Each slide of a motorised XY table needs a bed for two profile rails, 430 long and 20 wide, at y = ±75 from its middle, each with seven M5 screws at 60 pitch, seated 19 mm above the pads for the screw's housings. Those housings take M8 screws at x = -204, -174, -144 (y = ±36) and x = 193.5 (y = ±32), with 6 mm dowels at (-189, -36), (-159, 36) and (193.5, ±20); between the rails a nut housing 94 wide runs 2 mm above the pads, and thrust reaches 5.1 kN, or 8.5 kN in an overrun. Underneath it meets either a machine bed with M8 screws at y = ±86.5 and any x, or a plate with M8 screws at x = -106 and 130, y = ±86.5, and 6 mm pins at x = -88 and 112 on the centreline; a motor plate hangs beyond x = -218, screwdrivers pass outside y = ±111, and 400 light beds are needed yearly.

The bed has one section along its whole length and 400 a year use 172 m, so I extrude it in 6063-T6, saw it to 430 and grind the faces that set accuracy.

Two T-slots at y = ±86.5 take M8 nuts, which suits the plate and leaves a bed's spacing free along the slide. Hollow cells save mass, but solid metal at least 14 wide stays around each row of rail screws, whose threads are 13 deep. The channel floor is 10 thick, all of it thread for the M8 foot screws.

The channel is 98 wide, 2 mm clear of the nut housing on each side. One rail lies against a ground shoulder 3 high, with an undercut at its root. The other has 0.5 mm of room to be set parallel. The pin holes underneath lie on a line parallel to that shoulder. At 215 wide, the bed leaves the screwdrivers free. Its end at x = -215 stays 3 mm short of the motor plate.

The part in FreeCAD (millimetres):

```python
"""Base."""

import math
import FreeCAD as App
import Part
from FreeCAD import Vector

PITCH = {4: 0.7, 5: 0.8, 6: 1, 8: 1.25}
TAP_DRILL = {4: 3.3, 5: 4.2, 6: 5, 8: 6.8}
RUN_OUT = 3  # pitches drilled beyond a blind thread
DRILL_POINT = 140
JIG_DRILL_POINT = 118
EDGE = 0.5  # edge breaks and lead-ins
DOWEL_D = 6
GRIP, SLIP = 0.02, 0.03  # a dowel's hole is under size in the piece that keeps it, and over size in the piece that comes off
BASE_L, BASE_W, BASE_H = 430, 215, 49
SEAT_Z, SEAT_IN = 46, 64  # rail seat: height, inner edge
FLOOR_Z, CHANNEL_W, CHANNEL_WALL_Z = 27, 98, 38
REBATE_W, REBATE_H = 5, 8
RECESS_LOW, RECESS_HIGH, RECESS_DEPTH = 16, 40, 2
PAD_W, FOOT_IN, RELIEF = 20, 60, 1.5  # middle pad, inner edge of the outer pads, relief between them
SLOT_Y, SLOT_W, SLOT_LIP, SLOT_ROOM_W, SLOT_H, SLOT_BEVEL = 86.5, 10, 7, 17, 16, 2.5  # T-slot 10 for profile nuts
RIB_W, VOID_OUT, VOID_LEG_W, VOID_LOW, VOID_HIGH, VOID_LEG_HIGH, VOID_R = 14, 67, 10, 8, 17, 35, 10
CELL_Y, CELL_Z, CELL_W, CELL_H = 90, 31, 18, 6
RAIL_FLOAT = 0.5  # room to set the second rail parallel to the master rail
UNDERCUT_W, UNDERCUT_DEPTH = 2.5, 0.5  # keeps the root of the ground master shoulder clear of the rail's edge
RAIL_THREAD, BASE_DOWEL_DEPTH = 13, 10
RAIL_SPAN = 150
RAIL_W = 20
RAIL_H = 17.5
RAIL_PITCH = 60
RAIL_HOLES = 7
CROSS_DOWEL_SPAN = 200
FAR_BUFFER_SPAN = 40  # between the two housing dowels at x = 193.5
SUPPORT_INSET = 11
SUPPORT_L = 21
SUPPORT_HOLE_SPAN = 64
HOUSING_OVERHANG = 3
HOUSING_L = 85
HOUSING_HOLE_END, HOUSING_HOLE_PITCH, HOUSING_HOLE_SPAN = 11, 30, 72
CROSS_SHIFT = 12  # the upper base is pinned so far off its middle
MOTOR_X = -BASE_L / 2 - HOUSING_OVERHANG
HOUSING_X = MOTOR_X + HOUSING_L
SUPPORT_X = BASE_L / 2 - SUPPORT_INSET - SUPPORT_L / 2
FLOOR_T = FLOOR_Z - VOID_HIGH
SIDES = (-1, 1)
RAIL_POINTS = [((i - (RAIL_HOLES - 1) / 2) * RAIL_PITCH * s, s * RAIL_SPAN / 2) for s in SIDES for i in range(RAIL_HOLES)]
CROSS_DOWEL, DIAMOND_PIN = [(0, s * CROSS_DOWEL_SPAN / 2) for s in SIDES]
BASE_DOWELS = [(CROSS_SHIFT + y, x) for x, y in (CROSS_DOWEL, DIAMOND_PIN)]
HOUSING_POINTS = [(-HOUSING_HOLE_END - i * HOUSING_HOLE_PITCH, s * HOUSING_HOLE_SPAN / 2) for s in SIDES for i in range(3)]
SUPPORT_POINTS = [(0, s * SUPPORT_HOLE_SPAN / 2) for s in SIDES]
FOOT_POINTS = [(HOUSING_X + x, y) for x, y in HOUSING_POINTS] + [(SUPPORT_X + x, y) for x, y in SUPPORT_POINTS]
HOUSING_DOWELS = [(-HOUSING_HOLE_END - (1 - s / 2) * HOUSING_HOLE_PITCH, s * HOUSING_HOLE_SPAN / 2) for s in SIDES]
SUPPORT_DOWELS = [(0, s * FAR_BUFFER_SPAN / 2) for s in SIDES]
FOOT_DOWELS = [(HOUSING_X + x, y) for x, y in HOUSING_DOWELS] + [(SUPPORT_X + x, y) for x, y in SUPPORT_DOWELS]
UP = Vector(0, 0, 1)
DOWN = Vector(0, 0, -1)


def spots(z, points):
    return [Vector(x, y, z) for x, y in points]


def bore(part, places, d, depth, lead_in=0.0, into=DOWN):
    part = part.cut([Part.makeCylinder(d / 2, depth, p, into) for p in places])
    if lead_in:
        part = part.cut([Part.makeCone(d / 2 + lead_in, d / 2, lead_in, p, into) for p in places])
    return part


def point_length(d, angle=DRILL_POINT):
    return d / 2 / math.tan(math.radians(angle / 2))


def blind_hole(part, places, d, depth, point=DRILL_POINT, lead_in=0.0, into=DOWN):
    part = bore(part, places, d, depth, lead_in, into)
    return part.cut([Part.makeCone(d / 2, 0, point_length(d, point), p + into * depth, into) for p in places])


def drill_depth(m, thread):
    return thread + math.ceil(RUN_OUT * PITCH[m])


def tapped_hole(part, places, m, thread):
    part = blind_hole(part, places, TAP_DRILL[m], drill_depth(m, thread))
    return bore(part, places, m, thread)


def mirrored(corners):
    return [(-u, *rest) for u, *rest in reversed(corners)]


def rounded_outline(corners):
    """A face through corners (u, v) or (u, v, radius)."""
    points = [Vector(0, c[0], c[1]) for c in corners]
    turns = []
    for i, corner in enumerate(corners):
        p = points[i]
        if len(corner) == 2:
            turns.append([p])
            continue
        radius = corner[2]
        back = (points[i - 1] - p).normalize()
        ahead = (points[(i + 1) % len(points)] - p).normalize()
        half_angle = back.getAngle(ahead) / 2
        reach = radius / math.tan(half_angle)
        middle = (back + ahead).normalize() * (radius / math.sin(half_angle) - radius)
        turns.append([p + back * reach, p + middle, p + ahead * reach])
    edges = []
    for i, turn in enumerate(turns):
        edges.append(Part.LineSegment(turns[i - 1][-1], turn[0]).toShape())
        if len(turn) == 3:
            edges.append(Part.Arc(*turn).toShape())
    return Part.Face(Part.Wire(edges))


def base_section():
    side, shoulder = BASE_W / 2, (RAIL_SPAN + RAIL_W) / 2
    slot = [(SLOT_W / 2, 0), (SLOT_W / 2, SLOT_LIP, 0.5), (SLOT_ROOM_W / 2, SLOT_LIP, 0.5),
            (SLOT_ROOM_W / 2, SLOT_H - SLOT_BEVEL, 1), (SLOT_ROOM_W / 2 - SLOT_BEVEL, SLOT_H, 1)]
    half = [
        (PAD_W / 2, 0), (PAD_W / 2 + RELIEF, RELIEF), (FOOT_IN - RELIEF, RELIEF), (FOOT_IN, 0),
        *[(SLOT_Y - y, *rest) for y, *rest in slot], *[(SLOT_Y + y, *rest) for y, *rest in reversed(slot)],
        (side - REBATE_W, 0), (side - REBATE_W, REBATE_H, 1), (side, REBATE_H, 1),
        (side, RECESS_LOW, 1), (side - RECESS_DEPTH, RECESS_LOW + RECESS_DEPTH, 1), (side - RECESS_DEPTH, RECESS_HIGH, 0.5), (side, RECESS_HIGH, 0.5),
        (side, BASE_H, 1), (shoulder, BASE_H), (shoulder, SEAT_Z), (SEAT_IN, SEAT_Z),
        (CHANNEL_W / 2, CHANNEL_WALL_Z, 1), (CHANNEL_W / 2, FLOOR_Z, 1)]
    leg = VOID_OUT - VOID_LEG_W
    void = [(RIB_W / 2, VOID_LOW, 1), (VOID_OUT, VOID_LOW, 1), (VOID_OUT, VOID_LEG_HIGH, 3), (leg, VOID_LEG_HIGH, 3),
            (leg, VOID_HIGH, VOID_R), (RIB_W / 2, VOID_HIGH, 1)]
    cell = [(CELL_Y + i * CELL_W / 2, CELL_Z + j * CELL_H / 2, 1) for i, j in ((-1, -1), (1, -1), (1, 1), (-1, 1))]
    openings = [rounded_outline(c) for c in (void, mirrored(void), cell, mirrored(cell))]
    return rounded_outline(half + mirrored(half)).cut(openings).Faces[0]


section = base_section()
base = section.translated(Vector(-BASE_L / 2, 0, 0)).extrude(Vector(BASE_L, 0, 0))
base = base.cut(Part.makeBox(BASE_L, RAIL_W, RAIL_H,
                             Vector(-BASE_L / 2, -(RAIL_SPAN + RAIL_W) / 2 - RAIL_FLOAT, SEAT_Z)))
base = base.cut(Part.makeBox(BASE_L, UNDERCUT_W, UNDERCUT_DEPTH,
                             Vector(-BASE_L / 2, (RAIL_SPAN + RAIL_W) / 2 - UNDERCUT_W, SEAT_Z - UNDERCUT_DEPTH)))
base = tapped_hole(base, spots(SEAT_Z, RAIL_POINTS), 5, RAIL_THREAD)
base = bore(base, spots(FLOOR_Z, FOOT_POINTS), 8, FLOOR_T)  # M8, through the floor
base = bore(base, spots(FLOOR_Z, FOOT_DOWELS), DOWEL_D - GRIP, FLOOR_T, EDGE)
base = blind_hole(base, spots(0, BASE_DOWELS), DOWEL_D + SLIP, BASE_DOWEL_DEPTH, JIG_DRILL_POINT, EDGE, UP)  # their line is parallel to the master rail's shoulder

result = base.removeSplitter()
Part.show(result)
```
